A launch line pulls a drone forward by this hook, then must fall away by itself once the aircraft overtakes it. The line ends in a ring of 4 mm steel wire and pulls with up to 380 N along the aircraft's centre plane. The hook sits on a level seat facing down, in a recess 60 mm long that reaches from 23 mm left to 3 mm right of the centre plane. Two M4 threads in the seat lie 14 mm left of that plane, 21 mm ahead of and behind the recess's middle. The aircraft lands on its belly, whose lowest line is 25.5 mm below the seat, and the hook must stay above it on grass and in wet. Twenty are needed each year.

The pull lies in the centre plane and the threads lie beside it, so an angle does the job: a blade in the plane and a foot under the seat. One bend in 2.5 mm aluminium 5052-H32, cut by laser, needs no tool of its own at 20 a year.

The blade is 56 mm long and drops 18 mm, which leaves 7.5 mm to the belly line. Its mouth is a slot 5 mm high that opens aft. The ring bears on the closed end with 380 / (4 x 2.5) = 38 MPa and slides out backward when the line goes slack. The front lower corner is cut away as a runner, so that grass slides past.

The offset of 14 mm adds 380 x 14 / 42 = 127 N sideways to the 190 N on each screw, 229 N together; 380 x 11.5 / 49 = 89 N of tension joins it at the rear, still little for M4. The 4.5 mm holes end 7.5 mm short of the bend. The mouth ends only 3.5 mm short of it, where a cut-out needs at least two thicknesses, 5 mm: cut in the flat, it would be pulled out of shape by the bend, and the ring has only 1 mm of play in it. So the laser cuts the outline and the holes alone, and the mouth is milled after bending, with a stock 5 mm cutter and the foot held in a vice. Its edges are then deburred, so that the ring slides out freely.

The model, in CadQuery:

```python
"""Launch hook, drawn upside down: x to the right, y aft from the recess's middle, z down from the seat.

The centre plane lies at x = -HOOK_T / 2. HOOK_X and HOOK_BOLTS are places in the aircraft, whose x runs aft and y to the right.
"""

import cadquery as cq

M4_CLEAR = 4.5
HOOK_X = 440
HOOK_T, HOOK_L, HOOK_FOOT, HOOK_RADIUS = 2.5, 56, 22, 3
HOOK_BOLTS = [(HOOK_X + way * 21, -14) for way in (-1, 1)]


def angle_bracket(foot, height, t, radius, width):
    """A right-angle bend: the foot lies on z = 0 toward -x, the leg stands with its back on x = 0."""
    return (
        cq.Workplane("XZ")
        .polyline([(-foot, 0), (0, 0), (0, height), (-t, height), (-t, t), (-foot, t)])
        .close()
        .extrude(width / 2, both=True)
        .edges(cq.selectors.NearestToPointSelector((-t, 0, t)))
        .fillet(radius)
        .edges(cq.selectors.NearestToPointSelector((0, 0, 0)))
        .fillet(radius + t)
    )


HOOK_DROP, HOOK_MOUTH = 18, (26, 5, 11.5)  # under the seat, so that the belly lands first; depth, height and place of the mouth


def hook_leg():
    """The hook's blade, with the sketch's x aft. Its mouth opens aft, so that the line pulls on the closed end and drops off when it is overtaken; its front is a runner."""
    depth, height, at = HOOK_MOUTH
    mouth = cq.Workplane("YZ").center(HOOK_L / 2, at).slot2D(2 * depth, height).extrude(-HOOK_FOOT)
    return (
        cq.Workplane("YZ")
        .polyline([(-HOOK_L / 2, 0), (HOOK_L / 2, 0), (HOOK_L / 2, HOOK_DROP), (-HOOK_L / 5, HOOK_DROP), (-HOOK_L / 2, at - height / 2)])
        .close()
        .extrude(-HOOK_FOOT)
        .edges("|X and >Z")
        .fillet(3)
        .cut(mouth)  # milled after bending, not cut in the flat: the bend is too near
    )


hook = (
    angle_bracket(HOOK_FOOT, 80, HOOK_T, HOOK_RADIUS, HOOK_L)
    .intersect(hook_leg())
    .copyWorkplane(cq.Workplane("XY", origin=(0, 0, HOOK_T)))
    .pushPoints([(y - HOOK_T / 2, x - HOOK_X) for x, y in HOOK_BOLTS])
    .hole(M4_CLEAR)
)

result = hook
```
